- One of two runners under an oil transformer of 4250 kg, which rolls on rails. Heights are from the running face, lengths from the tank's middle.
- Tank underside at 140, flat, 620 long in the direction of travel. The runner is welded to it.
- Two rollers a runner, 125 in diameter and 59.4 wide, at lengths -410 and +410. They turn on fixed axles of 23.9 at height 62.5, which run across to the other runner.
- The rail's side flanges reach up to 35.
- At the plus end a buffer bar lies across the rails, from 35 to 75 high, and stops the rollers. It begins at length 472.5, and the runner must end short of it.
- An M12 earthing lug must be bolted on where a fitter at the gate end, the minus side, can reach it. Beyond the tank's edge 99 is free above the runner.
- Outdoor air, painted. 160 a year.

An upturned channel can be runner and roller housing at once. I use S235 channel, 70 wide with legs of 100 and 5 mm thick, sawn to 1010 mm. The rollers turn between its legs, which are 60 mm apart and so guide them sideways. The legs end at height 40, 5 mm above the rail's flanges.

Each roller carries 10.4 kN, 100 mm beyond the tank's edge. On 22,000 mm³ that bends the channel with 47 MPa. If the transformer rocks on two rollers it doubles to 94 MPa, still well under yield.

Both legs are drilled 24 mm for each axle, so an axle bears on two walls with about 43 MPa and can be welded there.

The channel runs further out at the gate end, to -540 mm. There, at -515, its flat top takes the earthing lug, bolted from above without a loose nut: a plain M12 nut of class 8 is welded under a 13.5 mm hole. A thread in the top itself would be too shallow: in 5 mm of S235 it strips at about 36 kN, and a fully tightened M12 bolt of class 8.8 pulls with about 40 kN. The nut is good for 74 kN, and the bolt draws it against the channel, so the weld only keeps it from turning.

A bolt 20 mm long would end inside the nut. I ask the designer of the earth lead for M12x25: past a washer of 3 mm, a lug of 3 mm, the channel's 5 mm and the nut's 10.8 mm, it stands out by 3 mm.

The part in CadQuery (millimetres):

```python
"""Skid. z = 0 is its top, 140 above the running face; y = 0 is the tank's middle."""

import cadquery as cq

WHEELBASE = 820
ROLLER_D = 125
AXLE_D = 24
SKID_W, SKID_LEG, SKID_T, SKID_Y = 70, 100, 5, (-540, 470)
TANK_Z = 140
TANK_BOND_Y = -515
BOND_HOLE = 13.5
NUT_CORNERS, NUT_H = 20.8, 10.8  # M12

half = SKID_W / 2
points = [
    (-half, 0),
    (-half, -SKID_LEG),
    (SKID_T - half, -SKID_LEG),
    (SKID_T - half, -SKID_T),
    (half - SKID_T, -SKID_T),
    (half - SKID_T, -SKID_LEG),
    (half, -SKID_LEG),
    (half, 0),
]

skid = (
    cq.Workplane("XZ", origin=(0, SKID_Y[1], 0))
    .polyline(points)
    .close()
    .extrude(SKID_Y[1] - SKID_Y[0])
)

axles = (
    cq.Workplane("YZ")
    .pushPoints([(y, ROLLER_D / 2 - TANK_Z) for y in (-WHEELBASE / 2, WHEELBASE / 2)])
    .circle(AXLE_D / 2)
    .extrude(half, both=True)
)
tank_bond = cq.Workplane("XY", origin=(0, TANK_BOND_Y, 0)).circle(BOND_HOLE / 2).extrude(-SKID_T)

# Welded under the hole: the top is too thin for a thread of its own
bond_nut = (
    cq.Workplane("XY", origin=(0, TANK_BOND_Y, -SKID_T))
    .polygon(6, NUT_CORNERS)
    .circle(12 / 2)
    .extrude(-NUT_H)
)

result = skid.cut(axles).cut(tank_bond).union(bond_nut)
```
